Once a turn, a rotary table must show its home position to a sensor on its fixed housing. The mark rides on the table's 114 mm outside, where two M3 threads lie 11 degrees to each side of its centre line; their height is z = 0. The fixture's plane is at z = -7.5 and the housing's face at z = 7.5, and nothing may touch either. A slotted sensor stands on a wall 65 mm from the table's axis, beyond the housing's face, its 5 mm slot centred 72 mm from the axis and open toward the fixture. A proximity switch may look at the mark from outside instead. Speed is 200 rpm, with no load but its own. One per table, 800 tables a year.

A thin blade that passes through a slot is a sheet part: 1 mm stainless 304, laser-cut and bent, with no coating to wear.

Two wings are bent to lie on the round ring, each with a 3.4 mm hole for its screw, so the flag can't twist. From between them an arm runs outward on the fixture's side, at z = -6, which leaves 1.5 mm to the fixture. It then turns up into a leg 5 mm wide.

The leg stands 71.5 to 72.5 mm from the axis, so it has 2 mm free on each side in the slot. It ends at z = 6, 1.5 mm short of the housing's face. Its flat outer side also serves a proximity switch. The price of the thin sheet is that a knock can bend it.

CAD program (OpenSCAD, mm):

```openscad
// Home flag. x = 0 lies on the ring, 57 mm from the table's axis; z = 0 at its screws.

$fn = 96;
eps = 0.01;

CLEARANCE_M3 = 3.4;
RING_D = 114;
FLAG_SCREW_ANGLE = 11;
PLATE = 130;
SENSOR_SLOT_AT = 7;
FLAG_T = 1;
FLAG_BEND_R = 1;
FLAG_BASE_H = 7;
FLAG_WING = 9.5;
FLAG_CORNER = 1.5;
FLAG_W = 5;
FLAG_RISE = 6;
FLAG_LEG = 12;
FLAG_REACH = (PLATE - RING_D + FLAG_T) / 2 + SENSOR_SLOT_AT;  // the leg runs amid the side sensor's slot
FLAG_KNEE = RING_D / 2 * tan(FLAG_SCREW_ANGLE / 2);  // where each wing bends to lie on the ring

function polar(radius, angle) = radius * [cos(angle), sin(angle)];

function arc(centre, radius, from, to) =
    let (steps = ceil(abs(to - from) * $fn / 360))
    [for (i = [0 : steps]) centre + polar(radius, from + (to - from) * i / steps)];

// The two faces of the bent sheet, each t from the drawn line
wing = polar(FLAG_WING, 90 + FLAG_SCREW_ANGLE);
bend_y = FLAG_KNEE - FLAG_BEND_R * tan(FLAG_SCREW_ANGLE / 2);

function foot_face(t) = concat(
    [[wing.x, -FLAG_KNEE - wing.y] + polar(t, -FLAG_SCREW_ANGLE)],
    arc([-FLAG_BEND_R, -bend_y], FLAG_BEND_R + t, -FLAG_SCREW_ANGLE, 0),
    arc([-FLAG_BEND_R, bend_y], FLAG_BEND_R + t, 0, FLAG_SCREW_ANGLE),
    [[wing.x, FLAG_KNEE + wing.y] + polar(t, FLAG_SCREW_ANGLE)]
);

arm_r = FLAG_BEND_R + FLAG_T;

function arm_face(t) = concat(
    [[t, 0]],  // starts inside the foot
    arc([arm_r, arm_r - FLAG_RISE], arm_r - t, 180, 270),
    arc([FLAG_REACH - arm_r, arm_r - FLAG_RISE], arm_r - t, 270, 360),
    [[FLAG_REACH - t, FLAG_LEG - FLAG_RISE]]
);

module sheet(a, b) {
    polygon(concat(a, [for (i = [len(b) - 1 : -1 : 0]) b[i]]));
}

// A place on the ring at each screw, x looking outward and y towards the wing's end
module at_screws() {
    for (side = [0, 1])
        mirror([0, side, 0])
            translate([-RING_D / 2, 0, 0])
                rotate(FLAG_SCREW_ANGLE)
                    translate([RING_D / 2, 0, 0])
                        children();
}

module wing_corners() {
    for (side = [0, 1])
        mirror([0, side])
            translate([FLAG_WING - FLAG_KNEE - FLAG_CORNER, FLAG_BASE_H / 2 - FLAG_CORNER])
                difference() {
                    square(FLAG_CORNER + eps);
                    circle(FLAG_CORNER);
                }
}

// foot: two wings bent to lie on the ring
module foot() {
    difference() {
        linear_extrude(FLAG_BASE_H, center = true)
            sheet(foot_face(0), foot_face(FLAG_T));
        at_screws()
            translate([-eps, 0, 0])
                rotate([90, 0, 90])
                    linear_extrude(FLAG_T + 2 * eps) {
                        circle(d = CLEARANCE_M3);
                        wing_corners();
                    }
    }
}

// arm, and the leg that passes through the home sensor's slot
module arm() {
    rotate([90, 0, 0])
        linear_extrude(FLAG_W, center = true)
            sheet(arm_face(0), arm_face(FLAG_T));
}

union() {
    foot();
    arm();
}
```
